We need the plate that squeezes two columns of battery cells from above, between upright walls, and holds them as they swell.

Datum: the walls' tops (z 0), the case's front (y) and its middle (x). The columns, centred at x ±100, press through pads of 143 x 109. They stand 2.7 proud before tightening, and push with 1.1 kN each, or 4.7 kN when old. The walls, 153 apart at each column, have M5 threads at x ±10 and ±190, y 75 and 145. The case's back is at y 168.5. A hat-shaped rib, 54 wide, is welded on top at y 110. Bars before the cells bolt on with M5 at x ±82 and ±118, z 14, against a face at y 50.9; a transport shock pulls them forward with 1.8 kN a column. Cable clips share that face, M5 at x ±32. Yearly need: 3,000.

The plate is a shallow channel, 398 wide, laser-cut from 2 mm sheet, folded and powder-coated with its rib. A flat sheet would fail: an old column lifts it between bolts 180 apart and bends it with 2.35 kN x 54 mm = 127 N·m, and 78 mm³ of section would see over 1,600 MPa. The rib takes most of that, and upturned flanges stiffen both edges.

The front flange, 23 high, holds six press-in M5 nuts: four for the bars and two for the clips. In a shock 1.8 kN acts 13 mm above the sheet's middle. Spread over half the width, that is 23 N·m on 133 mm³, or 176 MPa, and more near the bolts. Hence S355.

The eight clamping holes are 6.6 wide for M5 bolts, so that these start while the plate still rides on the pads, perhaps askew. The rear flange stops 1 short of the case's back, which lets the plate travel down without scraping.

The model, in FreeCAD:

```python
"""Compression plate."""

import FreeCAD as App
import Part
from FreeCAD import Vector

DEPTH = 170
SHEET = 1.5
HEAVY = 2
BACK_Y = DEPTH - SHEET
M3, M4, M5, M6, M8 = 3, 4, 5, 6, 8
CLEAR = {M3: 3.4, M4: 4.5, M5: 5.5, M6: 6.6, M8: 9}  # clearance holes
CLINCH = {M4: (5.4, 7.9, 2), M5: (6.4, 8.7, 2), M6: (8.7, 11, 4)}  # clinch nuts: hole, body, height
TIP_R = 3
CELL_H = 115
POLE_PITCH = 110
LINER = 0.5
STRIP_FITTED = 2.1
COLUMNS = (-100, 100)
CELL_Y = BACK_Y - LINER
LID_Y = CELL_Y - CELL_H
BAY_Y = LID_Y - STRIP_FITTED
BAY_W = 153
SHELF_W = 398
PLATE_REAR = 16
RIB_Y = 110
WALLS = [(x + side * BAY_W / 2, side) for x in COLUMNS for side in (-1, 1)]
WALL_NUT_X, WALL_NUT_Y = 13.5, (RIB_Y - 35, RIB_Y + 35)
CLAMP_BOLTS = [(x + side * WALL_NUT_X, y) for x, side in WALLS for y in WALL_NUT_Y]
BAR_BOLT_X = 18
BAR_BOLT_IN = 14
BAR_END = 9
BAR_NUT_X = [x + side * BAR_BOLT_X for x in COLUMNS for side in (-1, 1)]
INNER_X = COLUMNS[1] - POLE_PITCH / 2
CLIP_REACH = 13
CLIP_BOLT_X = INNER_X - CLIP_REACH


def about(half, middle=0):
    return middle - half, middle + half


def bend_edges(sheet, z):
    """The edges that run the whole width of the sheet at height z."""
    return [e for e in sheet.Edges if abs(e.Length - SHELF_W) < 1e-4 and abs(e.CenterOfMass.z - z) < 1e-4]


rear = CELL_Y - LINER
front_top = BAR_BOLT_IN + BAR_END
section = [
    (BAY_Y, front_top),
    (BAY_Y, 0),
    (rear, 0),
    (rear, PLATE_REAR),
    (rear - HEAVY, PLATE_REAR),
    (rear - HEAVY, HEAVY),
    (BAY_Y + HEAVY, HEAVY),
    (BAY_Y + HEAVY, front_top),
]
points = [Vector(-SHELF_W / 2, y, z) for y, z in section]
plate = Part.Face(Part.makePolygon(points + points[:1])).extrude(Vector(SHELF_W, 0, 0))

# bends, with the sheet's thickness as inner radius
plate = plate.makeFillet(2 * HEAVY, bend_edges(plate, 0))
plate = plate.makeFillet(HEAVY, bend_edges(plate, HEAVY))

# upper corners of both flanges
tips = [
    e for e in plate.Edges
    if abs(e.Length - HEAVY) < 1e-4 and e.CenterOfMass.z > PLATE_REAR - 1e-4
]
plate = plate.makeFillet(TIP_R, tips)

# wide, so that the bolts start while the plate still rides on the pads
holes = [Part.makeCylinder(CLEAR[M6] / 2, HEAVY + 2, Vector(x, y, -1)) for x, y in CLAMP_BOLTS]
holes += [
    Part.makeCylinder(CLINCH[M5][0] / 2, HEAVY + 2, Vector(x, BAY_Y - 1, BAR_BOLT_IN), Vector(0, 1, 0))
    for x in (*BAR_NUT_X, *about(CLIP_BOLT_X))
]
plate = plate.cut(holes)

result = plate
Part.show(result)
```
